- Joins two tubes end to end into one battery housing, which is also a landing skid of an underwater vehicle.
- Tubes: 66 mm outside; mouth 63.4 mm for 8 mm, then tapering over 2 mm to a 62 mm bore. Two 3.4 mm holes, level with the axis, lie 4.5 mm from each end. The tubes may stand up to 25 mm apart.
- Cell pack: rests 18 mm inside the after tube. Its peg, 3.1 mm thick and 3 mm long, stands 26 mm above the axis. An 8 mm lead passes forward from it to the power connector, and two of 1.5 mm, 20 mm below the axis, run on into the fore tube.
- On top: a power connector, M12 × 7 thread, with a hexagon 17 mm over its corners. On the port side, 20° below level: a relief valve, M10 × 7, 15 mm over its corners.
- Skid strips: inner faces 50 mm apart, 5.5 mm screw holes 31 mm below the axis, midway between the tubes. The ground is 37 mm below it.
- 3.07 MPa outside, which presses the tubes together with 10.5 kN.
- 300 a year.

This piece is a pressure wall, a connector block and a foot at once. I turn it from 6061-T6 bar, mill the feet and port seats, and anodise it black.

The body between the tubes is 19 mm long, just enough for the connector's 18 mm seat. A spigot of 18 mm enters each tube, and the after one stops the cell pack. Each spigot's root fills the wide mouth, and an O-ring of 2.5 mm cord seals the 62 mm bore beyond the screw holes.

The through bore is 46 mm. That leaves 8.5 mm of wall under the port seats for 7 mm threads, and room for the leads. The M3 threads for the tubes are blind, so no screw opens a way for water.

The feet are 50 mm wide to meet the skid strips and end 1 mm above the ground, so the strips do the rubbing. A 3.2 mm hole in the after spigot takes the pack's peg and keeps the pack from turning.

The part in FreeCAD (millimetres):

```python
"""Coupler. z runs aft along the tubes' axis from the fore tube's end, x to starboard, y up."""

import math
import FreeCAD as App
import Part
from FreeCAD import Vector

SIDES = (-1, 1)  # port, starboard
PITCH = {2: 0.4, 3: 0.5, 4: 0.7, 5: 0.8, 6: 1, 8: 1.25, 10: 1.5, 12: 1.75, 14: 1.5}  # M14 is fine
GROOVE = {1.5: (1.15, 2), 2: (1.55, 2.7), 2.5: (1.95, 3.3), 3: (2.35, 4)}  # O-ring cord: depth and width, for 22% squeeze
PLAY = 0.02  # off the radius of a sealed spigot, H8/f7
PORT_D = 10
PORT_HEAD = 15
POWER_PORT_D, POWER_PORT_HEAD = 12, 17  # M12 battery connector
BATTERY_Z = 37
TUBE_R = 33
TUBE_BORE_R = 31
COUPLER_L = 19
SPIGOT_L, SPIGOT_BORE_R, SPIGOT_RING_Z, TUBE_SCREW_Z = 18, 23, 11.5, 4.5
TUBE_MOUTH_R = 31.7
TUBE_MOUTH_L = 8
FOOT_W, FOOT_R = 50, 45
SKID_H = 12
VALVE_DIP = 20
PEG_D = 3
PEG_R = 26


def groove(radius, z, cord):
    """The four corners of an O-ring groove that begins at z."""
    depth, width = GROOVE[cord]
    return [(radius, z), (radius - depth, z), (radius - depth, z + width), (radius, z + width)]


def radial(radius, angle, z):
    """The place at a radius and angle, as its point and the direction outwards."""
    out = Vector(math.cos(math.radians(angle)), math.sin(math.radians(angle)), 0)
    return out * radius + Vector(0, 0, z), out


def bore(place, d, depth):
    """A plain hole down from a place."""
    point, out = place
    return Part.makeCylinder(d / 2, depth, point, out * -1)


def tapped(place, d, depth, run=3):
    """A blind tapped hole down from a place; its core runs on for so many pitches."""
    return [bore(place, d, depth), bore(place, core_d(d), depth + run * PITCH[d])]


def tapped_in_wall(place, d, depth):
    """The same in a wall against the sea: its short core leaves 1 mm or more under the drill's point."""
    return tapped(place, d, depth, 1.6)


def core_d(d):
    return round(d - PITCH[d] - 0.001, 1)


SKID_SCREW_Y = SKID_H / 2 - BATTERY_Z


def spigot(z, way):
    """Profile of a sealed spigot from its shoulder at z, out along way, to the mouth of its bore."""
    r, step = TUBE_BORE_R - PLAY, TUBE_MOUTH_R - PLAY
    points = [
        (step, 0),
        (step, TUBE_MOUTH_L - 0.5),
        (r, TUBE_MOUTH_L + 0.2),
        *groove(r, SPIGOT_RING_Z, 2.5),
        (r, SPIGOT_L - 1),
        (r - 1, SPIGOT_L),
        (SPIGOT_BORE_R + 0.5, SPIGOT_L),
        (SPIGOT_BORE_R, SPIGOT_L - 0.5),
    ]
    return [(x, z + way * along) for x, along in points]


def cap_flange(z0, height):
    """The tube's circle with a foot beside each skid strip."""
    w, bottom = FOOT_W / 2, 1 - BATTERY_Z
    points = [(-w, 0), (-w, bottom), (12 - w, bottom), (0, -26), (w - 12, bottom), (w, bottom), (w, 0)]
    wire = Part.makePolygon([Vector(x, y, z0) for x, y in points + points[:1]])
    feet = Part.Face(wire).extrude(Vector(0, 0, height))
    feet = feet.makeFillet(1, [
        e for e in feet.Edges
        if abs(abs(e.CenterOfMass.x) - w) < 1e-4 and abs(e.CenterOfMass.y - bottom) < 1e-4
    ])
    flange = Part.makeCylinder(TUBE_R, height, Vector(0, 0, z0)).fuse(feet).removeSplitter()
    return flange.makeFillet(6, [
        e for e in flange.Edges
        if abs(math.hypot(e.CenterOfMass.x, e.CenterOfMass.y) - TUBE_R) < 1e-4
        and abs(e.CenterOfMass.y) > 1
        and e.BoundBox.ZLength > height / 2
    ])


def spigot_screws(z, way):
    return [radial(TUBE_MOUTH_R, a, z + way * TUBE_SCREW_Z) for a in (0, 180)]


def foot_screws(z):
    return [(Vector(s * FOOT_W / 2, SKID_SCREW_Y, z), Vector(s, 0, 0)) for s in SIDES]


COUPLER = [*spigot(0, -1)[::-1], (FOOT_R, 0), (FOOT_R, COUPLER_L), *spigot(COUPLER_L, 1)]
SPOT_R = TUBE_R - 1.5
COUPLER_PORTS = [(90, POWER_PORT_D, POWER_PORT_HEAD), (180 + VALVE_DIP, PORT_D, PORT_HEAD)]  # connector, relief valve

profile = Part.Face(Part.makePolygon([Vector(r, 0, z) for r, z in COUPLER + COUPLER[:1]]))
coupler = profile.revolve(Vector(0, 0, 0), Vector(0, 0, 1), 360)
coupler = coupler.common(cap_flange(-100, 200))

holes = []
for place in spigot_screws(0, -1) + spigot_screws(COUPLER_L, 1):
    holes += tapped_in_wall(place, 3, 5.7)
holes.append(bore((Vector(0, PEG_R, COUPLER_L + SPIGOT_L), Vector(0, 0, 1)), PEG_D + 0.2, 4))  # keys the cell pack
for place in foot_screws(COUPLER_L / 2):
    holes += tapped(place, 5, 7.5)
for a, d, head in COUPLER_PORTS:
    point, out = radial(SPOT_R, a, COUPLER_L / 2)
    holes.append(bore((point, out), d, 14))
    holes.append(Part.makeCylinder((head + 1) / 2, 5, point, out))
for hole in holes:
    coupler = coupler.cut(hole)

result = coupler.removeSplitter()
Part.show(result)
```
